- Hangs four hose pumps with their motors under a spraying drone's deck, two on each side.
- Datum: midway between two M4 threads in the deck's underside, at x = ±46; x left, y aft, z up, mm.
- Pump axes run along x, at y = 27 and z = −28 and −83. Each pump seats on a face at x = ±66.
- Motors, 36 across and 58 long, point inward from those faces.
- Per pump, three M3 screws enter from outside: 26 ahead of the axis, and 21 behind it at 21 above and below. Only the outside can be reached.
- Four motor cables leave forward near z = −25, within 26 of the middle.
- The tank slides up and down behind y = 56.
- Load: about 0.35 kg a pump, at 5 g in a hard landing; 0.8 N m a motor.
- Wash water, pesticide. 6,000 a year.

Two pairs of pumps back to back suggest a channel: a cheek for each pair, with the motors lying between them behind the web. It is open toward the tank, and its cheeks end 2 mm short of it.

One 2 mm sheet of 5052-H32 gives web, cheeks and a top flange in three bends. This alloy takes a bend radius equal to its thickness. At this volume a die pierces and blanks it before bending, and powder coat follows.

Each cheek has 37 mm holes, through which the motors pass. Round them sit pressed-in M3 nuts, since nobody can hold a loose nut inside. A 76 × 22 mm window in the web lets the cables out forward.

The flange takes the two M4 screws. At 5 g the pumps weigh 69 N, 39 mm behind the web: 2.7 N m on the top bend. That is 118 mm long, but the two screws sit only 9 mm behind it and load about 18 mm of it each: 36 mm in all, or about 112 MPa. The alloy yields near 195.

The part in OpenSCAD (millimetres):

```openscad
/* Pump bracket. The solid has x left, y up and z forward, with the brief's datum at (0, 222, -11).
The constants have y aft and z up, as in the brief, but with that datum at (0, -103, 222).
Only PUMP_SCREWS differ: they are measured from a pump's axis, with x up and y forward. */

$fn = 96;
eps = 0.01;

PLATE = 3;
LOW_DECK = 225;
UNDER = LOW_DECK - PLATE;
BRACKET = 2;
PUMP_X = 66;
PUMP_Y = -76;
PUMP_Z = [139, 194];
RACE_END = 34;
PUMP_SCREWS = [[21, -21], [-21, -21], [0, 26]];
GEARMOTOR_D = 36;

CLINCH_SHANK = 4.2;
PUMP_BRACKET_SCREWS = [[46, -103], [-46, -103]];
PUMP_FRONT = PUMP_Y - RACE_END - 6;

web = PUMP_X - 2 * BRACKET;
top = UNDER - 2 * BRACKET;
low = PUMP_Z[0] - 28;

// The solid's z at a distance y aft.
function forward(y) = PUMP_FRONT + BRACKET - y;

function arc(centre, r, from, to, step) =
    [for (a = [from:step:to]) centre + r * [cos(a), sin(a)]];

module both_sides() {
    children();
    mirror([1, 0, 0]) children();
}

// Sheet that runs out from start, then bends back to end; its outer face is at outside.
module bent(start, outside, end) {
    centre = [outside - 2 * BRACKET, -BRACKET];
    polygon(concat(
        [[start, 0]],
        arc(centre, BRACKET, 90, 0, -3),
        [[outside - BRACKET, end], [outside, end]],
        arc(centre, 2 * BRACKET, 0, 90, 3),
        [[start, BRACKET]]
    ));
}

module window(w, l, at, r = 4) {
    translate([at[0], at[1], -eps])
        linear_extrude(BRACKET + 2 * eps)
            offset(r) square([w - 2 * r, l - 2 * r], center = true);
}

module channel() {
    difference() {
        translate([0, UNDER - 0.5, 0])
            rotate([90, 0, 0])
                linear_extrude(UNDER - 0.5 - low)
                    both_sides() bent(-1, PUMP_X, forward(PUMP_Y + 27));

        // Relief beside the flange's bend
        translate([0.5 - web, top - 2, -eps])
            cube([2 * web - 1, UNDER - top + 2, BRACKET + 2 * eps]);
    }
}

module flange() {
    translate([3 - web, 0, 0])
        rotate([90, 0, 90])
            linear_extrude(2 * (web - 3))
                bent(top - 3, UNDER, forward(-96));
}

module cheek_hole(d, y, z) {
    translate([0, y, z])
        rotate([0, 90, 0])
            cylinder(d = d, h = 2 * PUMP_X + 2, center = true);
}

// A channel open to the rear: a pair of pumps hangs in each cheek, and the motors lie behind its web.
difference() {
    union() {
        channel();
        flange();
    }

    for (z = PUMP_Z) {
        cheek_hole(GEARMOTOR_D + 1, z, forward(PUMP_Y));
        for (s = PUMP_SCREWS)
            cheek_hole(CLINCH_SHANK, z + s[0], forward(PUMP_Y - s[1]));
    }

    for (s = PUMP_BRACKET_SCREWS)
        translate([s[0], UNDER + 1, forward(s[1])])
            rotate([90, 0, 0])
                cylinder(d = 4.5, h = BRACKET + 2);

    window(76, 22, [0, 198], 8);
}
```
